This is the front half of a hollow screw drum that drives and floats a pipe crawler. Positions run forward from the seam with the rear half.

- Rear half: 132 mm outside, with a spigot of 125.6 mm that reaches 12 mm past the seam. Its two left-hand blades have a lead of 184 mm and a tip radius of 85 mm, and along the axis are 6.2 mm thick at the shell and 2.5 mm at the tip; at the seam they are centred at 162.4 and 342.4 degrees, and end there in flat radial faces. The blades must continue.
- Front hub: a flange of 86 mm whose front face lies at 253 mm and may be threaded, and a 48 mm sleeve that runs through the nose to 283 mm.
- A foam core of 120 mm lies inside, up to 198 mm.
- Peak load: 15 N m and 510 N of thrust, possibly on a short stretch of one blade.
- The nose should ride up over silt and rubble.
- Grit, sewage, knocks. 120 a year, this hand only.

A hollow body with twisted blades, needed 120 times a year, suits powder printing: no mould, and blades and shell grow as one. PA12 takes knocks; its pores are sealed with paint, inside too, where grit can't wear it off.

The shell is 3 mm thick and slides over the rear spigot with 0.2 mm all round for glue. The blades end at the seam in flat radial faces of full thickness, so they butt on those of the other half and set its angle.

A blade is 8 mm thick at its buried root and 2.5 mm at the tip, measured along the axis. Square to the blade it is about 5.7 mm where it leaves the shell. If 100 mm of it takes all 510 N at the tip, 19 mm out, the stress is 18 MPa, under half of what PA12 bears.

The core rounds down to 28 mm radius at the nose, and the blades sink with it from 205 mm on. Three M4 screws, sunk deep in the nose, clamp 6 mm of solid nylon to the hub.

CAD program (CadQuery, mm):

```python
"""Right drum front. z runs forward, and the seam with the rear half lies at z = 40."""

import math
import cadquery as cq

CLEAR = {2: 2.4, 2.5: 2.9, 3: 3.4, 4: 4.5, 5: 5.5, 6: 6.6, 8: 9}
COUNTERBORE = {2.5: 5.2, 3: 6.2, 4: 7.8, 5: 9.5, 6: 11}
FLIGHT_R = 85
CORE_R = 66
DRUM_WALL = 3
LEAD, STARTS, CREST_AT = 184, 2, 215  # at z = CREST_AT one blade's crest points to -x
FLIGHT_ROOT, FLIGHT_TIP = 8, 2.5
FLIGHT_JOINT = 0.05  # along the axis, each half's blades end so far short of the seam, for the glue
DRUM_TAIL, DRUM_SEAM, DRUM_NOSE = -239.5, 40, 323
NOSE = [(CORE_R, 215), (64, 250), (59, 275), (51, 295), (40, 312), (28, DRUM_NOSE)]
TAIL = [(50, DRUM_TAIL), (57, -222), (63, -200), (CORE_R, -170)]
CREST = [(-230, 52), (-205, 73), (-175, FLIGHT_R), (245, FLIGHT_R), (270, 78), (290, 64), (309, 39)]
NOSE_SEAT, NOSE_SCREW_R, NOSE_SCREW_AT, NOSE_SCREW_FLOOR = 293, 38, 100, 299
FRONT_HUB_D = 48


def rod(d, z0, z1):
    return cq.Workplane("XY", origin=(0, 0, min(z0, z1))).circle(d / 2).extrude(abs(z1 - z0))


def between(rows, z):
    """The value at z on a smooth curve through rows (z, value) that never overshoots them."""
    rates = [(b[1] - a[1]) / (b[0] - a[0]) for a, b in zip(rows, rows[1:])]
    slopes = [rates[0], *(2 * p * q / (p + q) if p * q > 0 else 0 for p, q in zip(rates, rates[1:])), rates[-1]]
    k = max(0, min(sum(r[0] <= z for r in rows) - 1, len(rates) - 1))
    h = rows[k + 1][0] - rows[k][0]
    t = (z - rows[k][0]) / h
    return (1 + 2 * t) * (1 - t) ** 2 * rows[k][1] + t * (1 - t) ** 2 * h * slopes[k] + t * t * (3 - 2 * t) * rows[k + 1][1] + t * t * (t - 1) * h * slopes[k + 1]


def flight(z0, z1):
    """One left-handed blade between two stations; its root lies inside the shell."""
    core, count, rails = [(z, r) for r, z in TAIL + NOSE], round((z1 - z0) / LEAD * 24), ([], [], [], [])
    for k in range(count + 1):
        z = z0 + (z1 - z0) * k / count
        a = math.pi - 2 * math.pi * (z - CREST_AT) / LEAD
        root, tip = between(core, z) - 9, between(CREST, z)
        for rail, (r, dz) in zip(rails, ((root, -FLIGHT_ROOT), (tip, -FLIGHT_TIP), (tip, FLIGHT_TIP), (root, FLIGHT_ROOT))):
            rail.append(cq.Vector(r * math.cos(a), r * math.sin(a), z + dz / 2))
    curves = [cq.Edge.makeSpline(rail, parameters=list(range(count + 1))) for rail in rails]
    faces = [cq.Face.makeRuledSurface(a, b) for a, b in zip(curves, curves[1:] + curves[:1])]
    ends = [cq.Face.makeFromWires(cq.Wire.makePolygon([rail[k] for rail in rails], close=True)) for k in (0, -1)]
    return cq.Workplane(obj=cq.Solid.makeSolid(cq.Shell.makeShell(faces + ends)).fix())


def butting_flight(end, way):
    """From the station end to the seam, which lies toward way. It stops there at full thickness, and its corner clears the other half's shell."""
    blade = flight(*sorted((end, DRUM_SEAM - way * FLIGHT_JOINT)))
    return blade.cut(rod(2 * CORE_R + 0.4, DRUM_SEAM, DRUM_SEAM + way * 30))


def drum_core(rows, wall=0):
    """The core from the seam to an end, turned from half its section; wall moves it inward."""
    rows = [(r - wall, z) for r, z in rows]
    way = math.copysign(1, rows[-1][1])
    a = math.radians(75)
    section = cq.Plane(origin=(0, 0, 0), xDir=(math.cos(a), math.sin(a), 0), normal=(math.sin(a), -math.cos(a), 0))
    return (
        cq.Workplane(section)
        .spline(rows, tangents=[(0, way), (rows[-1][0] - rows[-2][0], rows[-1][1] - rows[-2][1])])
        .lineTo(0, rows[-1][1])
        .lineTo(0, DRUM_SEAM)
        .lineTo(rows[0][0], DRUM_SEAM)
        .close()
        .revolve(360, (0, 0, 0), (0, 1, 0))
    )


def nose_screw_bores(d, z0, z1):
    return (
        cq.Workplane("XY", origin=(0, 0, z0))
        .polarArray(NOSE_SCREW_R, NOSE_SCREW_AT, 360, 3)
        .circle(d / 2)
        .extrude(z1 - z0)
    )


def make_right_drum_front():
    """Its blades butt on those of the rear half, which clocks the two."""
    body = drum_core(NOSE)
    blade = butting_flight(CREST[-1][0], -1)
    for k in range(STARTS):
        body = body.union(blade.rotate((0, 0, 0), (0, 0, 1), k * 360 / STARTS))
    top = NOSE_SCREW_FLOOR + 25
    return (
        body.cut(drum_core(NOSE[:3] + [(51.5, NOSE_SEAT)], DRUM_WALL))
        .cut(rod(FRONT_HUB_D + 0.4, NOSE_SEAT, DRUM_NOSE))
        .cut(nose_screw_bores(CLEAR[4], top - 35, top))
        .cut(nose_screw_bores(COUNTERBORE[4], NOSE_SCREW_FLOOR, top))
    )


result = make_right_drum_front()
```
